Inside a toy bird's chest, a sliding piece carries the motion of a cam up to the nodding head, 400 a year. It runs in an upright bore, drilled to suit, from 59 to 144 mm above the floor. Below it turns a cam 25 mm in diameter, centred 4.5 mm off its axle, whose top moves between 36.5 and 45.5 mm. Above it lies a flat face of the head, at 146 mm when the beak is shut, which tilts up to 21° as it is lifted. Some 1 to 2 mm must stay free there so the beak can clap. A screw's tip ends 5.2 mm ahead of the bore's axis. The load can reach 430 N, the air may be damp, and friction must be low.

Length matters most. At 108 mm the top rests at 36.5 + 108 = 144.5 mm, which leaves 1.5 mm for the clap.

Stock beech dowel of 6.35 mm carries 430 N at 13.6 MPa. It is slim enough for a bore with over 1 mm of play, against swelling, that still stays clear of the screw.

The two ends are faced on a lathe. The top is a shallow dome of 7 mm radius. Its surface slopes up to 27° at the edge, so the tilting face always meets the curve and never a corner. The foot is flat. In mid-stroke the cam's centre swings 4.5 mm to the side, beyond the foot's 3.2 mm radius, and the rim then bears on the foot's edge. That edge is rounded 1 mm so that it slides without scraping. The whole rod is waxed.

CAD program (OpenSCAD, mm):

```openscad
// Push rod, dome up; the origin is at mid-length, 90.5 mm above the floor when the cam is at its lowest.

$fn = 96;

ROD_D = 6.35;
ROD_L = 108;
ROD_DOME = 7;  // radius of its top
ROD_EDGE = 1;  // radius of the edge of its flat foot

end = ROD_L / 2;
dome_angle = asin(ROD_D / 2 / ROD_DOME);  // from the axis to the rim of the dome

foot_steps = $fn / 4;
dome_steps = 16;

module rod_profile() {
    polygon(concat(
        [[0, end], [0, -end]],
        // rounded edge of the foot
        [for (i = [0 : foot_steps])
            let (a = 90 * i / foot_steps)
            [ROD_D / 2 - ROD_EDGE * (1 - sin(a)), -end + ROD_EDGE * (1 - cos(a))]],
        // dome, from its rim up to just short of the axis
        [for (i = [0 : dome_steps - 1])
            let (a = dome_angle * (1 - i / dome_steps))
            [ROD_DOME * sin(a), end - ROD_DOME * (1 - cos(a))]]
    ));
}

rotate_extrude()
    rod_profile();
```
